Below a drone's motor pod hangs a spray drop of about 0.2 kg, nearly 300 mm long. Crops and careless feet will strike it. This mount must let it swing aside and bring it back, without loading the pod.

Heights are from the pod's flat underside. The pod has two M3 threads, 17.5 mm fore and aft of the drop's axis. The drop's stem is an aluminium tube, 19.05 mm outside; its top is 6 mm down, and a cross hole runs sideways through it 24 mm down.

A metal ring, 48 mm outside with a 27.4 mm opening and a 6 mm wide slot reaching 18.5 mm to each side, clamps the mount from below. Steel sleeves 4.5 mm across take the clamping force: 5 mm long round the pod screws, 24 mm long round the stem's cross bolt.

It works outdoors in chemical mist up to 40 °C. Quantity: 6,000 a year.

The piece is itself the spring, so it is pressed in silicone, which stays soft in cold and heat.

A flange 48 mm across lies under the pod. It is 5.5 mm thick, so the ring squeezes it by 0.5 mm before the 5 mm sleeves stop the screws. The grip doesn't depend on how hard they are tightened.

Below it a sleeve reaches 34 mm down round the stem. Its bore is 18.75 mm, 0.3 mm under the tube, and its wall about 3 mm. It is 25 mm across, so the 24 mm spacer lets the cross bolt's washers press it by 0.5 mm a side. A ledge above the tube keeps metal off the pod.

Two gussets, 5 mm thick, join flange and sleeve at the sides and pass through the ring's slot. They stiffen the drop against swinging sideways more than fore and aft. Side pins in the mould form the bolt's hole.

The model, in CadQuery:

```python
"""Drop mount. Silicone, so that the drop yields when it is struck."""

import cadquery as cq

DROP_SCREW_Y = 17.5
LEG_D = 19.05
MOUNT_D, MOUNT_T, MOUNT_L, STEM_TOP, GUSSET = 48, 5.5, 34, 6, (18, 5)
SPACER_D = 4.5
STEM_SCREW = 18
STEM_PAD = 12.5

DROP_SCREWS = [(0, -DROP_SCREW_Y), (0, DROP_SCREW_Y)]

bore, screw = LEG_D / 2 - 0.15, -STEM_TOP - STEM_SCREW

# flange and stem, with the outer lower rims rounded
rims = [(MOUNT_D / 2 - 0.2, -MOUNT_T), (STEM_PAD, -MOUNT_L)]
mount = (
    cq.Workplane("XZ")
    .polyline([
        (bore - 3, 0),
        (MOUNT_D / 2, 0),
        (MOUNT_D / 2 - 0.2, -MOUNT_T),
        (STEM_PAD + 1, -MOUNT_T),
        (STEM_PAD, -13),
        (STEM_PAD, -MOUNT_L),
        (bore, -MOUNT_L),
        (bore, -STEM_TOP),
        (bore - 3, -STEM_TOP),
    ])
    .close()
    .revolve(360, (0, 0, 0), (0, 1, 0))
    .edges("%CIRCLE")
    .filter(lambda e: any(abs(e.radius() - r) < 1e-3 and abs(e.Center().z - z) < 1e-3 for r, z in rims))
    .fillet(1)
)

gusset = (
    cq.Workplane("XZ")
    .polyline([(12, -4), (GUSSET[0], -4), (GUSSET[0] - 1, -13), (12, -15)])
    .close()
    .extrude(GUSSET[1] / 2, both=True)
    .edges(cq.selectors.NearestToPointSelector((GUSSET[0] - 1, 0, -13)))
    .fillet(2)
)
mount = mount.union(gusset).union(gusset.mirror("YZ"))

drop_holes = cq.Workplane("XY").pushPoints(DROP_SCREWS).circle(SPACER_D / 2).extrude(-MOUNT_T)
stem_hole = cq.Workplane("YZ").center(0, screw).circle(SPACER_D / 2).extrude(MOUNT_D, both=True)

result = mount.cut(drop_holes).cut(stem_hole)
```
